- Keeps a jack's screw from sliding out of its cross pin when the jack is wound down empty. It is also the stop for the nut at full height.
- Distances run along the screw from the pin's axis. The pin's round side ends at 11.5 mm; the cross hole that opens there is Ø12.2. A plain Ø10.7 shank follows, and at 37.2 mm a Ø12 thread begins.
- The screw is already in place when this piece is fitted. Its ends are blocked, so the shank can be reached only from the side.
- The screw must turn freely in the pin.
- The nut is a Ø23 cross pin. Its threaded hole opens to Ø13 on the round side that arrives at the stop.
- If the user keeps pulling with 200 N at the stop, the nut presses with about 30 kN.
- 200,000 a year; greasy, sometimes wet.

A closed ring cannot pass the thread or the screw's other end, so the piece starts as a U of S355 strip. It is dropped on the shank from the side and closed round it by dies. A 0.3 mm seam remains. Sheared strip bent on a multi-slide suits the volume, and the piece is blackened.

Its 10.7 mm bore sits on the shank behind the 0.65 mm step of the thread, which holds it endwise. At 25.5 mm long it leaves 0.2 mm of end play to the pin, so the screw turns freely.

The strip is 3 mm thick, which makes the sleeve 16.7 mm across. It therefore meets the nut outside the 13 mm mouth, which a 1 mm strip, 12.7 mm across, would enter.

A 2 mm strip, 14.7 mm across, would clear the mouth too, but is too weak. On its wall's 79 mm², 30 kN would be about 380 MPa, past the strip's 355 MPa yield. The nut bears only outside its mouth, there on 37 mm² at most, which would take about 810 MPa.

At 3 mm, the wall's 128 mm² take about 235 MPa, and the 86 mm² outside the mouth 350 MPa at best. Pin and nut are round, so the ends crush first where they touch. A user who keeps pulling will still dent them, so hard winding is to be tested.

CAD program (FreeCAD, mm):

```python
"""Sleeve. A strip closed round the shank behind the thread: it keeps the screw in the plain trunnion, and stops the nut at full height."""

import FreeCAD as App
import Part
from FreeCAD import Vector

TRUNNION_D = 23
ROD_D = 10.7                 # the rolled thread rises from it
SLEEVE_T, SLEEVE_L, SEAM, END_PLAY = 3, 25.5, 0.3, 0.2   # the nut meets it at a height of 377.7
SLEEVE_X = -TRUNNION_D / 2 - END_PLAY
THREAD_END = SLEEVE_X - SLEEVE_L

start = Vector(THREAD_END, 0, 0)
axis = Vector(1, 0, 0)

sleeve = Part.makeCylinder(ROD_D / 2 + SLEEVE_T, SLEEVE_L, start, axis)
bore = Part.makeCylinder(ROD_D / 2, SLEEVE_L, start, axis)
seam = Part.makeBox(SLEEVE_L, SEAM, ROD_D, Vector(THREAD_END, -SEAM / 2, -ROD_D))

result = sleeve.cut(bore).cut(seam)
Part.show(result)
```
